Please design the hand latch that locks a propeller guard round a drone's arm. Both right-hand arms use it, so we need 100,000 a year.

Look outboard along the arm. Datum: the arm's centreline, at the latch's mid-length, level with the motor seat. The guard has two lugs 14.0 mm apart with a 2 mm steel pin through them, parallel to the arm, 9.8 mm to the right at height 0. On the left it has a ledge whose outer face is 8.4 mm out and whose underside is 6 mm down.

Between them lies the arm, about 9 mm wide on top. Its top slopes down outboard, from 3.4 to 1.1 mm above the datum over 13.6 mm.

A push down on the guard's rim pulls the latch onto the arm with up to 22 N, at its outboard end. A finger must open it, many times over its life, in dry outdoor use.

The latch is a strap over the arm with a springy leg that hooks under the ledge. The leg is 1.3 mm thick and about 9.3 mm long, and its barb catches by 1.0 mm. Opening it strains the root by 1.5 × 1.3 × 1.0 / 9.3² = 2.3%. Unfilled PA6 takes that again and again; a glass-filled grade would be close to breaking. It is injection-moulded.

The strap is 2.6 mm thick. Its underside is flat, so two wedges fill the slope and bear on the arm from end to end. A cross rib spans the outboard end, where the 22 N arrives.

The body is 13.6 mm long, which leaves 0.2 mm at each lug. Its barrel is 4.7 mm across and has a 2.06 mm hole, so that it swings freely on the pin. Below the barb the leg runs on as a slanting tail for the finger.

The model, in CadQuery:

```python
"""Right guard latch."""

import math
import cadquery as cq

TIP_SEAM = -6
WRIST = [(-40, 5.5, 3.8, -2, -7.8), (-21, 5.5, 0.7, -4.8, -10.8), (-13, 7, -0.3, TIP_SEAM, -12), (-6, 9, -0.5, TIP_SEAM, -12.4), (0, 8.2, -0.8, TIP_SEAM, -10.6)]
SADDLE_X = (-40, -21)
LATCH_BAR = (9.8, 0)
LATCH_STRAP, LATCH_LEG, LATCH_LEDGE, LATCH_BARB = 2.6, 1.3, (8.4, -6), 1  # the strap over the arm, its springy leg, and the ledge that its barb hooks under
SIDES = (1, -1)


def tan(degrees):
    return math.tan(math.radians(degrees))


def box(x0, x1, y0, y1):
    return [(x0, y0), (x1, y0), (x1, y1), (x0, y1)]


def outline(corners, x, inset=0.0):
    """A closed line across x through corners (y, z, radius), set in by inset."""
    points = [cq.Vector(c[0], c[1]) for c in corners]
    hand = math.copysign(1, sum(a.cross(b).z for a, b in zip(points, points[1:] + points[:1])))
    marks = []
    for k, (p, corner) in enumerate(zip(points, corners)):
        a, b = (p - points[k - 1]).normalized(), (points[(k + 1) % len(points)] - p).normalized()
        bend, left = math.atan2(a.cross(b).z, a.dot(b)), cq.Vector(-a.y - b.y, a.x + b.x).normalized()
        p, way = p + left * (hand * inset / math.cos(bend / 2)), math.copysign(1, bend)
        if len(corner) > 2:
            r = max(corner[2] - inset * hand * way, 0.25)
            reach = r * math.tan(abs(bend) / 2)
            marks.append((p - a * reach, p + left * (way * r * (1 / math.cos(bend / 2) - 1)), p + b * reach))
        else:
            marks.append((p,))
    start = marks[0][-1]
    line = cq.Workplane("YZ", origin=(x, 0, 0)).moveTo(start.x, start.y)
    for mark in marks[1:] + marks[:1]:
        line = line.lineTo(mark[0].x, mark[0].y)
        if len(mark) > 1:
            line = line.threePointArc((mark[1].x, mark[1].y), (mark[2].x, mark[2].y))
    return line.wire().val()


def prism(corners, x0, x1, draft):
    """An outline carried from x0 to x1, narrowing by the draft."""
    return cq.Solid.makeLoft([outline(corners, x0), outline(corners, x1, abs(x1 - x0) * tan(draft))], True)


def post(d, x0, x1, draft, y, z):
    """A round boss or hole along x, d across at x0, narrowing toward x1 by the draft."""
    high = abs(x1 - x0)
    return cq.Solid.makeCone(d / 2, d / 2 - high * tan(draft), high, cq.Vector(x0, y, z), cq.Vector(math.copysign(1, x1 - x0), 0, 0))


def row_at(rows, x):
    a, b = next((a, b) for a, b in zip(rows, rows[1:]) if a[0] <= x <= b[0])
    return tuple(u + (v - u) * (x - a[0]) / (b[0] - a[0]) for u, v in zip(a, b))


LATCH_HALF, LATCH_RIBS = (SADDLE_X[1] - SADDLE_X[0]) / 2 - 2.7, [(-2.4, -1.2), (1.2, 2.4)]
LATCH_UNDER = [row_at(WRIST, sum(SADDLE_X) / 2 + s * LATCH_HALF)[2] - 0.05 for s in (-1, 1)]  # the arm's sloping top at the latch's two ends


def make_guard_latch_left():
    """Swings on its pin, lies over the arm and hooks under the ledge. Two wedges under it bear on the arm from end to end, and a rib spans the outboard end, where a push down at the rim comes on."""
    (y, z), (top, low), (ledge, hook) = LATCH_BAR, LATCH_UNDER, LATCH_LEDGE
    inner, outer, barb, back = -ledge - 0.15, -ledge - 0.15 - LATCH_LEG, LATCH_BARB - ledge, top + LATCH_STRAP
    section = [(y + 1.9, z + 0.9), (y + 1.9, back, 3), (outer, back, 3), (outer, hook - 2.4), (outer - 1.2, hook - 4.4), (outer - 0.1, hook - 5), (inner, hook - 2.6), (barb, hook - 0.6), (barb, hook + 0.05),
               (inner, hook + 0.05), (inner, top, 0.7), (y - 1, top, 0.5), (y - 1, z + 0.9)]
    wedge = cq.Workplane("XZ", origin=(0, y, 0)).polyline([(-LATCH_HALF, top), (LATCH_HALF, low), (LATCH_HALF, top + 0.5), (-LATCH_HALF, top + 0.5)]).close().extrude(2 * y)

    latch = cq.Workplane(obj=prism(section, LATCH_HALF, -LATCH_HALF, 0.52))
    latch = latch.union(cq.Workplane(obj=post(4.7, LATCH_HALF, -LATCH_HALF, 0.52, y, z)))
    for rib in LATCH_RIBS:
        latch = latch.union(wedge.intersect(cq.Workplane(obj=prism(box(*rib, low - 1, top + 1), LATCH_HALF, -LATCH_HALF, 0.52))))
    end_rib = (
        cq.Workplane("YZ", origin=(LATCH_HALF - 2, 0, 0))
        .polyline([(-7, top + 0.4), (-4.5, low - 0.1), (y - 0.4, low - 0.1), (y - 0.4, top + 0.4)])
        .close()
        .extrude(3)
    )
    latch = latch.union(wedge.intersect(end_rib))
    for s in SIDES:
        latch = latch.cut(cq.Workplane(obj=post(2.06, 0, s * 10, -0.52, y, z)))
    return latch


result = make_guard_latch_left().mirror("XZ")
```
